Please design the upper shell of an outdoor robot. Origin: midway between the axles, on the floor; x right, y forward, z up.

- Below: a steel rim, 248 x 596 mm, top at z 235, with M3 screws from beneath at x ±117 every 116 mm from y -290 to 290, and at (0, ±290). They pass through slots of 3.6 x 7 mm, long in y, which let the shell grow when warm. Four 10 mm spacers rise at (±96, -245) and (±96, 60).
- Above: a flat lid, 320 mm wide, y -302 to 100, underside at z 394. M3 screws at y -296, x 0 and ±72; 9.5 mm screw heads hang below it at (±150, -225) and (±150, 60).
- Behind: an upright control panel, inner face at y -335, z 255 to 376, 238 mm wide at the foot and 294 mm at the top, with six M3 screws at x and z (±134, 369), (0, 371), (±111, 266) and (0, 265). Its fittings reach forward into the shell.

Each joint has a seal squeezed to 2 mm. A 216 x 340 mm equipment tray, y -262 to 78, must lift out upward. The tyres start at x ±165 and rise to z 265. Other parts carry the lid's load. Sun, rain, knocks; 100 a year.

The shell is narrow at the rim, widest above the tyres, and closed by flanges above and below. A thermoformed sheet would need two halves and a seam. Rotomoulding makes it in one hollow piece, with a simple mould that suits 100 a year. HDPE takes knocks without cracking; it must be a UV-stabilised grade, as plain HDPE turns brittle in the sun.

The process wants even walls and round corners, so the wall is 4 mm throughout and the outer edges have a 16 mm radius. The openings are routed afterwards.

The sides lean outward from the rim to 191 mm from the middle, passing over the risen tyres. The nose slopes down by 17 degrees, so water runs off ahead of the lid.

The top opening is 264 x 356 mm, which lets the tray out with at least 6 mm to spare at each edge. The flange around it carries the seal. The lower opening is 174 x 524 mm and leaves a flange on the rim.

Screws would strip HDPE, so 4 mm holes take headed brass inserts. Holes of 13 mm clear the spacers, and 11 mm holes the screw heads.

The model, in CadQuery:

```python
"""Cover."""

import math
import cadquery as cq

TUB_TOP = 235
TUB_SCREWS = [(x, y) for y in range(-290, 291, 116) for x in (-117, 117)] + [(0, -290), (0, 290)]
GASKET_SQUEEZED = 2
INSERT_D = 4
KEEL_Z = TUB_TOP + GASKET_SQUEEZED
TRAY_SPACER_HOLE = 13
PILLARS = [(x, y) for y in (-245, 60) for x in (-96, 96)]
COVER_R, COVER_WALL = 16, 4
COVER_HALF, COVER_TOP, COVER_REAR, COVER_FRONT = 191, 392, -333, 343
COVER_KEEL, COVER_WAIST, COVER_SHOULDER = 119, 310, 10
TAIL_HALF, TAIL_BEVEL = 147, 49
NOSE_Y, NOSE_DROP, NOSE_TAPER = 115, 17, 16
HATCH_W, HATCH_Y, KEEL_OPENING, OPENING_R = 264, (-272, 84), (174, 524), 14
PANEL_OPENING = ((272, 365), (104, 128))
PANEL_SCREWS = [(-134, 369), (0, 371), (134, 369), (-111, 266), (0, 265), (111, 266)]
PROFILE = 20
DECK_W = 320
RAIL_X = (DECK_W - PROFILE) / 2
RAIL_SCREWS = [(x, y) for x in (-RAIL_X, RAIL_X) for y in (-225, 60)]
LID_SCREWS, RAIL_HEAD_HOLE = [(x, -296) for x in (-72, 0, 72)], 11


def holes(d, z0, z1, at, on="XY"):
    return cq.Workplane(on).workplane(offset=z0).pushPoints(at).circle(d / 2).extrude(z1 - z0)


def mirrored(half):
    """An outline from its right half."""
    return [*half, *((-x, y) for x, y in reversed(half))]


def trapezoid(z, half):
    return mirrored([(half[0], z[0]), (half[1], z[1])])


def beyond(origin, normal):
    """Everything on the normal's side of a plane."""
    return cq.Workplane(cq.Plane(origin=origin, normal=normal)).rect(2000, 2000).extrude(1000)


def cover_core():
    """The flat-faced core that the rounded cover is grown from."""
    side, top, bottom, rear = COVER_HALF - COVER_R, COVER_TOP - COVER_R, KEEL_Z + COVER_R, COVER_REAR + COVER_R
    drop, bevel, taper = (math.radians(a) for a in (NOSE_DROP, TAIL_BEVEL, NOSE_TAPER))
    section = mirrored([(COVER_KEEL, bottom), (side, COVER_WAIST), (side, top - COVER_SHOULDER), (side - COVER_SHOULDER, top)])
    body = (
        cq.Workplane("XZ", origin=(0, COVER_FRONT - COVER_R, 0))
        .polyline(section)
        .close()
        .extrude(COVER_FRONT - COVER_R - rear)
        .cut(beyond((0, NOSE_Y, top), (0, math.sin(drop), math.cos(drop))))
    )
    for s in (-1, 1):
        edge = cq.Vector(s * (TAIL_HALF - COVER_KEEL), 0, top - bottom)
        across = cq.Vector(math.cos(bevel), s * math.sin(bevel), 0)
        body = body.cut(beyond((s * TAIL_HALF, rear, top), across.cross(edge)))
        body = body.cut(beyond((s * side, NOSE_Y - 2 * COVER_SHOULDER, top), (s * math.cos(taper), math.sin(taper), 0)))
    return body


top, keel, tail = (COVER_TOP - 2 * COVER_WALL, COVER_TOP), (KEEL_Z, KEEL_Z + 2 * COVER_WALL), (-COVER_REAR - 2 * COVER_WALL, -COVER_REAR)

hatch = (
    cq.Workplane("XY", origin=(0, 0, top[0]))
    .polyline(trapezoid(HATCH_Y, (HATCH_W / 2,) * 2))
    .close()
    .extrude(top[1] - top[0])
    .edges("|Z")
    .fillet(OPENING_R)
)
keel_opening = (
    cq.Workplane("XY", origin=(0, 0, keel[0]))
    .rect(*KEEL_OPENING)
    .extrude(keel[1] - keel[0])
    .edges("|Z")
    .fillet(OPENING_R)
)
panel_opening = (
    cq.Workplane("XZ")
    .workplane(offset=tail[0])
    .polyline(trapezoid(*PANEL_OPENING))
    .close()
    .extrude(tail[1] - tail[0])
    .edges("|Y")
    .fillet(OPENING_R)
)

# Both shells start at the core, so their difference is the wall.
core = cover_core()
cover = (
    core.shell(COVER_R)
    .cut(core.shell(COVER_R - COVER_WALL))
    .cut(hatch)
    .cut(keel_opening)
    .cut(panel_opening)
    .cut(holes(INSERT_D, *top, LID_SCREWS))
    .cut(holes(RAIL_HEAD_HOLE, *top, RAIL_SCREWS))
    .cut(holes(INSERT_D, *keel, TUB_SCREWS))
    .cut(holes(TRAY_SPACER_HOLE, *keel, PILLARS))
    .cut(holes(INSERT_D, *tail, PANEL_SCREWS, "XZ"))
)

result = cover
```
